Eight coils are needle-wound straight onto a stepper motor's steel stator. This piece keeps the wire off the steel at the front end. Heights are from the stack's front face, other sizes from the axis.

- Poles: eight, 4 mm wide. Shoe backs lie at 17 mm and the yoke's flats at 23 mm. Slot corners are R0.5, and R1.5 between pole and shoe.
- A second insulator enters from the rear; the shortest stack is 50.6 mm.
- Coils: from 18.2 to 21.8 mm, standing 6 mm out of the face. They must not slip toward the bore.
- A 2 mm needle passes between neighbouring poles with at least 0.2 mm free a side.
- The front end piece leaves a ring-shaped room 7.6 mm deep, from 16.7 mm out to an octagon at 23.1 mm.
- 75 V, up to 130 °C.
- It goes in by a straight push, before winding.
- 20,000 a year.

One moulding does the work of eight separate slot liners and their end pieces, and goes in with one push. Glass-filled nylon is stiff enough for the winding pull and stands the heat.

Eight liners with an even 0.95 mm wall reach 25 mm into the slots, so two insulators still fit the shortest stack. They start with 0.03 mm of play at the face and narrow by 0.5° on the way in, which frees them from the mould and helps them enter. Their corners follow the slot's radii.

Bridges 1 mm thick cover the pole ends under the wire. Guards 7 mm high stand on the bore side, 1 mm taller than the coils, and stop them slipping inward. Each guard is 11.2 mm wide, which leaves 2.64 mm between neighbours for the needle. A fence 3 mm high runs round the outside and ties all eight liners into one piece.

The model, in build123d:

```python
"""Slot insulator. z = 0 is the stack's end face: eight liners reach in, and bridges, guards and a fence stand outside."""

import math
from build123d import *

POLES = 8
POLE_W = 4
SHOE_BACK = 17
YOKE_IN = 23
SLOT_R = 0.5
SHOE_R = 1.5  # blends pole and shoe
LINER_T, LINER_PLAY, LINER_L, LINER_DRAFT = 0.95, 0.03, 25, 0.5
BRIDGE_T, FENCE_H, GUARD_H, GUARD_W = 1, 3, 7, 11.2
POLE_PITCH = 360 / POLES
SLOT_SLOPE = math.tan(math.radians(POLE_PITCH / 2))


def slope(degrees):
    return math.tan(math.radians(degrees))


def turned(point, degrees):
    """A point of the plane, turned about the axis."""
    c, s = math.cos(math.radians(degrees)), math.sin(math.radians(degrees))
    return (point[0] * c - point[1] * s, point[0] * s + point[1] * c)


def octagon(across, corner=0, at=0):
    with BuildSketch(Plane.XY.offset(at)) as outline:
        RegularPolygon(across / 2, POLES, major_radius=False, rotation=POLE_PITCH / 2)
        if corner:
            fillet(outline.vertices(), corner)
    return outline.sketch


def across_slot(half):
    """Points on one side of a winding slot, followed by their images on the next pole."""
    return half + [turned((-x, y), -POLE_PITCH) for x, y in reversed(half)]


def liner_line(z, wall):
    """A liner's outside (wall 0) or inside at height z, from one lip to the other; it narrows with its draft."""
    lean = -z * slope(LINER_DRAFT)
    inset = LINER_PLAY + wall + lean
    lip, side, yoke = SHOE_BACK + inset, POLE_W / 2 + inset, YOKE_IN - inset
    half = across_slot([(GUARD_W / 2 - lean, lip), (side, lip), (side, yoke)])
    return half[:3] + [(yoke * SLOT_SLOPE, yoke)] + half[3:]


def liner_section(z):
    """Its outside follows the slot's round corners, and its wall stays even round the blends at the shoes."""
    outside, inside = liner_line(z, 0), liner_line(z, LINER_T)
    with BuildSketch(Plane.XY.offset(z)) as section:
        Polygon(*outside, *reversed(inside), align=None)
        for corners, radius in ((outside[2:-2], SLOT_R), ((outside[1], outside[-2]), SHOE_R), ((inside[1], inside[-2]), SHOE_R - LINER_T)):
            fillet([section.vertices().sort_by_distance((x, y, 0))[0] for x, y in corners], radius)
    return section.sketch


face = SHOE_BACK + LINER_PLAY
fence = 2 * (YOKE_IN - LINER_PLAY)
with BuildPart() as liner:
    loft([liner_section(-LINER_L), liner_section(0)], ruled=True)
with BuildPart() as pole:
    with Locations((0, face, 0)):
        Box(POLE_W + 2 * (LINER_PLAY + LINER_T), YOKE_IN - SHOE_BACK - 2 * LINER_PLAY, BRIDGE_T, align=(Align.CENTER, Align.MIN, Align.MIN))
    with BuildSketch():
        with Locations((0, face + LINER_T)):
            Rectangle(GUARD_W, LINER_T + 2 * LINER_PLAY, align=(Align.CENTER, Align.MAX))
    extrude(amount=GUARD_H, taper=LINER_DRAFT)
with BuildPart() as insulator:
    extrude(octagon(fence), amount=FENCE_H)
    extrude(octagon(fence - 2 * LINER_T), amount=FENCE_H, mode=Mode.SUBTRACT)
    with PolarLocations(0, POLES):
        add(pole.part)
        add(liner.part)

result = insulator.part
```
